The tip of a prosthetic thumb needs a soft, grippy end that can be replaced when it wears. Datum: the thumb's bending axis, z toward the tip, y toward the nail side.

What it joins is a rigid thumb cover:
- The cover ends in a sloping plane through y 4, z 78, tilted 55 degrees, so that it reaches further up on the nail side.
- Its outline, which the pad must continue flush, is 15 mm wide from y −0.2 to 14.3 at z 63, and 13.6 mm wide from y −2.1 to 10.8 at z 75. On the nail side it ends near y 7.4, z 83.
- From the plane stands a 5.0 mm round stud along z, centred at y 2.4 and ending at z 85. A bead 5.8 mm across runs round it from z 82 to 82.8, and above that it tapers to 3.8 mm.

The thumb may reach z 95. It pinches with 15 N, and up to 53 N before its drive gives way. Expect sweat, soap and dirt. 300 a year.

Grip on cards and keys needs a soft surface that stands soap and sweat, so the pad is silicone. It is compression-moulded, since the inside has an undercut that only a flexible piece can be pulled off.

- The outside carries on the cover's section and closes in a dome at z 91.5. That leaves 6.5 mm of silicone beyond the stud's end, which gives at the tip.
- Because of the sloping seam the pad starts near z 70 on the gripping side and near z 83 on the nail side. The whole gripping face is soft, and the cover backs it from behind.
- The hole copies the stud and its bead without clearance. The pad stretches over 5.8 mm and closes behind it on 5.0 mm, and silicone adhesive fills the rest.
- About 2 mm of silicone lies between the stud and the gripping face, so a pinch is cushioned but does not feel loose.

CAD program (CadQuery, mm):

```python
"""Thumb pad."""

import math
import cadquery as cq

STUD_D = 5.0
BEAD = 0.4
THUMB_ROWS = [(-7, 7.8, 1.0, 14.4, 2.7), (-4, 9.2, -0.5, 16.1, 2.7), (1, 9.8, -1.5, 17.0, 2.7), (8, 9.8, -1.5, 17.4, 2.7), (16, 9.4, 0.0, 17.6, 2.5), (28, 9.4, 0.0, 18.2, 2.3),
              (38, 9.0, 0.8, 18.2, 2.3), (50, 8.2, 1.0, 16.3, 2.3), (63, 7.5, -0.2, 14.3, 2.2), (75, 6.8, -2.1, 10.8, 2.2), (84, 5.5, -2.6, 7.0, 2.1)]
THUMB_L, THUMB_TIP_Y, THUMB_SEAM, THUMB_STUD = 91.5, 0.6, (4.0, 78.0, 55), (2.4, 85.0)


def polar(r, degrees):
    return r * math.cos(math.radians(degrees)), r * math.sin(math.radians(degrees))


def turned(profile):
    """A piece of revolution about Z from (diameter, z) corners."""
    return cq.Workplane("XZ").polyline([(d / 2, z) for d, z in profile]).close().revolve(360, (0, 0, 0), (0, 1, 0))


def flow(rows, count):
    """Rows at even steps, on curves that pass through the given ones and never overshoot them."""
    steps = [math.hypot(b[0] - a[0], max(abs(v - u) for u, v in zip(a[1:5], b[1:5]))) for a, b in zip(rows, rows[1:])]
    rates = [[(v - u) / h for u, v in zip(a, b)] for a, b, h in zip(rows, rows[1:], steps)]
    slopes = [rates[0], *([2 * p * q / (p + q) if p * q > 0 else 0 for p, q in zip(a, b)] for a, b in zip(rates, rates[1:])), rates[-1]]
    out = []
    for i in range(count):
        s, k = i * sum(steps) / (count - 1), 0
        while k < len(steps) - 1 and s > steps[k]:
            s, k = s - steps[k], k + 1
        t, h = s / steps[k], steps[k]
        out.append([(1 + 2 * t) * (1 - t) ** 2 * a + t * (1 - t) ** 2 * h * p + t * t * (3 - 2 * t) * b + t * t * (t - 1) * h * q
                    for a, b, p, q in zip(rows[k], rows[k + 1], slopes[k], slopes[k + 1])])
    return out


def oval(degrees, n):
    """A point on the unit section of fullness n: 2 is a circle, 4 nearly square."""
    c, s = polar(1, degrees)
    return polar((abs(c) ** n + abs(s) ** n) ** (-1 / n), degrees)


def hoop(points):
    edge = cq.Edge.makeSpline([cq.Vector(*p) for p in points], periodic=True, parameters=list(range(len(points) + 1)))
    return cq.Wire.assembleEdges([edge])


def digit(rows, tip, tip_y):
    """A smooth finger along Z through rows (z, half width, palm side, back, fullness), closed by a dome."""
    z, half, y0, y1, n = rows[-1]
    dome = []
    for degrees in (25, 45, 62, 75, 85):
        f, rise = polar(1, degrees)
        y = (y0 + y1) / 2 * (1 - rise) + tip_y * rise
        dome.append((z + (tip - z) * rise, half * f, y - (y1 - y0) / 2 * f, y + (y1 - y0) / 2 * f, 2.0))
    sections = [hoop([(half * u, (y0 + y1 + (y1 - y0) * v) / 2, z) for u, v in (oval(67.5 + 22.5 * k, n) for k in range(16))])
                for z, half, y0, y1, n in flow([*rows, *dome], round((tip - rows[0][0]) / 2.5) + 8)]
    return cq.Workplane(obj=cq.Solid.makeLoft(sections))


def pad_side(y, z, slant):
    """All that lies beyond a silicone pad's slanted seam."""
    return (
        cq.Workplane("XY")
        .box(60, 60, 40, centered=(True, True, False))
        .rotate((0, 0, 0), (1, 0, 0), slant)
        .translate((0, y, z))
    )


def stud(y, top):
    """The barbed stud that a silicone pad is pulled over."""
    return turned([(0, -14), (STUD_D, -14), (STUD_D, -3), (STUD_D + 2 * BEAD, -3), (STUD_D + 2 * BEAD, -2.2), (STUD_D - 1.2, 0), (0, 0)]).translate((0, y, top))


result = (
    digit(THUMB_ROWS, THUMB_L, THUMB_TIP_Y)
    .intersect(pad_side(*THUMB_SEAM))
    .cut(stud(*THUMB_STUD))
)
```
